Two fingers of a metal robot hand need a smooth flank that doesn't scratch on their first link, where they brush against a neighbouring finger or a held object. Design that piece; 40 a year.

The link is a flat bar 2.5 mm thick and 6 mm deep, from 2.5 mm below the knuckle axis to 3.5 mm above it. It has one tapped M2 hole right through, 22 mm ahead of the axis and at mid-depth. There is no room for a second hole.

Along the link you may use 18 to 39 mm from the axis; beyond that other links move. Loads are light rubbing and the odd sideways knock. The piece must not swivel on its screw. Dry indoor use.

Acetal slides well against metal and mills cleanly, so the block is milled from both sides. It is 18 mm long and 5 mm thick, and covers 19.5 to 37.5 mm of the link.

One screw alone would let it turn. A lip therefore reaches 2.5 mm under the bar, the bar's full thickness, with 0.05 mm of play. That edge stops the front end from tipping up. Against tipping down it has only 1.7 mm of straight lip behind the screw: alone, with the play of the 2.2 mm hole, it would let the block turn about 4.5° on a slack screw, and the front end drop about 1.3 mm. The block's top therefore stands 2 mm above the bar and carries a like lip over the bar's upper edge, with the same play. Both lips are straight for 16.4 mm, so their 0.1 mm of play together lets the block turn only about 0.35°, even on a slack screw.

At the screw the block is cut down to 3.2 mm. An M2 × 5 screw then reaches 1.8 mm into the 2.5 mm thread without coming out behind, and its 1.6 mm head lies 0.2 mm below the outer face. On a 3.6 mm seat, with an M2 × 6 screw, the head would stand 0.2 mm proud, and steel would rub where only acetal should. The upper outer edge has a 2 mm bevel, so nothing catches on it. The other outline corners are rounded to 0.8 mm.

CAD program (CadQuery, mm):

```python
"""Side block. The origin is 22 mm ahead of the knuckle axis and level with it, on the link's face that the block lies against; x runs along the link away from the knuckle, y up, z into the link."""

import cadquery as cq

M2 = 2
CLEAR = {M2: 2.2}
TAPPED = 2.5
SHAFT_Y = (-2.5, 3.5)
BLOCK_L = 18
BLOCK_SEAT = 3.2


def slab(y0, y1, low, high):
    """A bar as long as the block, with its upright edges rounded."""
    return (
        cq.Workplane("XY", origin=(-2.5, y0, low))
        .box(BLOCK_L, y1 - y0, high - low, centered=False)
        .edges("|Z")
        .fillet(0.8)
    )


low, high = SHAFT_Y
block = slab(low - 2, high + 2, -5, 0)
block = block.faces(">Z").workplane(origin=(0, (low + high) / 2, 0)).hole(CLEAR[M2])

for y0, y1 in ((low - 2, low - 0.05), (high + 0.05, high + 2)):  # lips under and over the link keep the block from turning
    block = block.union(slab(y0, y1, 0, TAPPED))

# sinks the head of an M2 x 5 screw
block = block.cut(
    cq.Workplane("XY", origin=(-4, low - 3, -6))
    .box(6.5, high - low + 6, 6 - BLOCK_SEAT, centered=False)
)

block = block.cut(
    cq.Workplane("YZ", origin=(-2.5, 0, 0))
    .polyline([(high, -5), (high + 2, -3), (high + 2, -5)])
    .close()
    .extrude(BLOCK_L)
)

result = block
```
